- Divides the two air chambers of a cylinder and carries its seal, guide and sensor magnet.
- Runs in a 50.06 mm bore, which it must not touch.
- Sits on an 11.96 mm rod tail, clamped with 10.4 kN between two ring faces 22 mm apart, each 12.6 to 19.4 mm in diameter.
- Carries a double-acting seal 50 × 41 × 3.4, a split magnet ring 48.6 × 40 × 5, and a split guide ring of 47 mm bore, 49.8 mm outside and 4.8 mm wide.
- An O-ring 12 × 1.5 must stop leakage along the tail.
- The other rod guide is in the front cover. A side load at the rod tip puts 69 N on the guide ring, less if that ring stands further back.
- Up to 1.0 MPa on either face, 1.5 MPa proof.
- Yearly need: 3,000.

Every millimetre between the two rod guides lowers the side force, so the guide ring takes the rear groove. The magnet sits in the middle and the seal in front.

The piston is turned from aluminium bar, which keeps the moving mass low and does not short the magnet's field as steel would. All three grooves are cut from outside, with lands of 1.6 and 1.8 mm between them.

At 49.4 mm the body is 0.2 mm per side below the guide ring, so metal stays off the bore even when the ring is pressed against it.

The O-ring lies in a counterbore in the front face, 14.4 mm wide and 2 mm deep. That squeezes its 1.5 mm cord to 1.2 mm. The counterbore and its edge break narrow the clamped face to 119 mm². The clamping force and a push of 2.9 kN at proof pressure then give at most 112 MPa, well below the yield of 6061-T6.

The model, in CadQuery:

```python
"""Piston. z = 0 is the front face."""

import cadquery as cq

FINE_EDGE = 0.3
BORE = 50
TAIL_D = 12  # M12 x 1.25: piston nut
PISTON_D, PISTON_L = 49.4, 22
# middle, width, root diameter
SEAL_GROOVE, MAGNET_GROOVE, WEAR_GROOVE = (4.5, 4.2, 41), (10.8, 5.2, 40), (17.7, 5, 47)
PISTON_GLAND_D = 14.4
PISTON_GLAND_L = 2


def groove(z0, z1, d0, d1):
    """A square groove between two heights and two diameters."""
    return cq.Workplane("XY", origin=(0, 0, z0)).circle(d1 / 2).circle(d0 / 2).extrude(z1 - z0)


piston = (
    cq.Workplane("XY")
    .circle(PISTON_D / 2)
    .extrude(PISTON_L)
    .faces("<Z")
    .workplane()
    .cboreHole(TAIL_D, PISTON_GLAND_D, PISTON_GLAND_L)
    .faces("<Z or >Z")
    .edges()
    .chamfer(FINE_EDGE)
)
for z, w, d in (SEAL_GROOVE, MAGNET_GROOVE, WEAR_GROOVE):
    piston = piston.cut(groove(z - w / 2, z + w / 2, d, BORE))

result = piston
```
